- Carries a robot's arm inside its ball-shaped shoulder and turns about the lift axis, 0 to 80°.
- Datum: lift axis along y, through the ball's centre; z up.
- Bracket cheeks: inner faces at y = ±30.6 mm.
- A trunnion sits on the outside of each leg, with a 7.95 mm spigot, 2.8 long, and four M3 screws on a 14 mm circle. At the -y end these screws go on into a servo horn whose face is at y = -27.3; at the other end nothing lies behind.
- The servo, which stands still between the legs, needs 20 mm radius below the axis.
- Everything must turn inside a sphere of 40 mm radius.
- Two steel blades, 3 mm thick, are welded underneath at y = ±8, from x = 0.8 to 10.2.
- Load: 70 N in any direction, 292 mm below the axis.
- 10 a year.

Pulled along the lift axis, the arm puts 70 × 292 = 20,400 N mm on the yoke, which is 307 N up on one trunnion and down on the other, 66.6 mm apart. Beside a blade the back then bends by 307 × 23.8 = 7,300 N mm. A strip 20.4 x 3 mm has 30.6 mm³, so it would see 239 MPa if its whole width bore alike. But the blades hold only 9.4 mm of that width, which has 14.1 mm³ and alone would see 518 MPa; the truth lies between. Other pulls twist it too. S355 yields at 355 MPa and welds well, but these sums don't show that the back stays straight, so it needs a test with the full 70 N at the hand before the arm is used.

It is one laser-cut strip with both ends bent up. The legs stand 54.6 mm apart inside, which puts the -y leg on the horn's face and leaves 0.3 mm to each cheek. The back lies 26 mm below the axis, clear of the servo. Bends of 6 mm inside radius round off the corners, so the farthest point turns at 39.6 mm, just within the sphere.

Both legs have an 8 mm bore for the spigots. The horn's leg has clearance holes, so the screws clamp through to the horn; the other leg is tapped M3. All these holes are made after welding, in line.

CAD program (CadQuery, mm):

```python
"""Yoke."""

import math
import cadquery as cq


def grid(a, b):
    """The four corners at plus and minus a and b."""
    return [(i * a, j * b) for i in (-1, 1) for j in (-1, 1)]


M3_CLEAR = 3.4
HORN_PCD = 14
HORN_HOLES = grid(HORN_PCD / 2 * math.sqrt(0.5), HORN_PCD / 2 * math.sqrt(0.5))
SHEET = 3
YOKE_BEND_R = 6
YOKE_SPAN, YOKE_R, YOKE_DROP = 54.6, 10.2, 26  # inside width, radius of the legs, axis to the inside of its back
SPIGOT_BORE = 8


def make_yoke():
    # the legs' outline, as deep as the yoke is wide
    yoke = (
        cq.Workplane("XZ", origin=(0, YOKE_SPAN / 2 + SHEET, 0))
        .moveTo(-YOKE_R, -YOKE_DROP - SHEET)
        .lineTo(-YOKE_R, 0)
        .threePointArc((0, YOKE_R), (YOKE_R, 0))
        .lineTo(YOKE_R, -YOKE_DROP - SHEET)
        .close()
        .extrude(YOKE_SPAN + 2 * SHEET)
        .faces("<Z").edges("|X").fillet(YOKE_BEND_R + SHEET)
    )
    # the room between the legs
    inside = (
        cq.Workplane("XY", origin=(0, 0, -YOKE_DROP))
        .box(4 * YOKE_R, YOKE_SPAN, YOKE_DROP + 2 * YOKE_R, centered=(True, True, False))
        .faces("<Z").edges("|X").fillet(YOKE_BEND_R)
    )
    clear = cq.Workplane("XZ").pushPoints(HORN_HOLES).circle(M3_CLEAR / 2).extrude(YOKE_SPAN)  # on the horn's side
    threads = cq.Workplane("XZ").pushPoints(HORN_HOLES).circle(3 / 2).extrude(-YOKE_SPAN)  # M3
    bore = cq.Workplane("XZ", origin=(0, YOKE_SPAN, 0)).circle(SPIGOT_BORE / 2).extrude(2 * YOKE_SPAN)  # H7
    return yoke.cut(inside).cut(clear).cut(threads).cut(bore)


result = make_yoke()
```
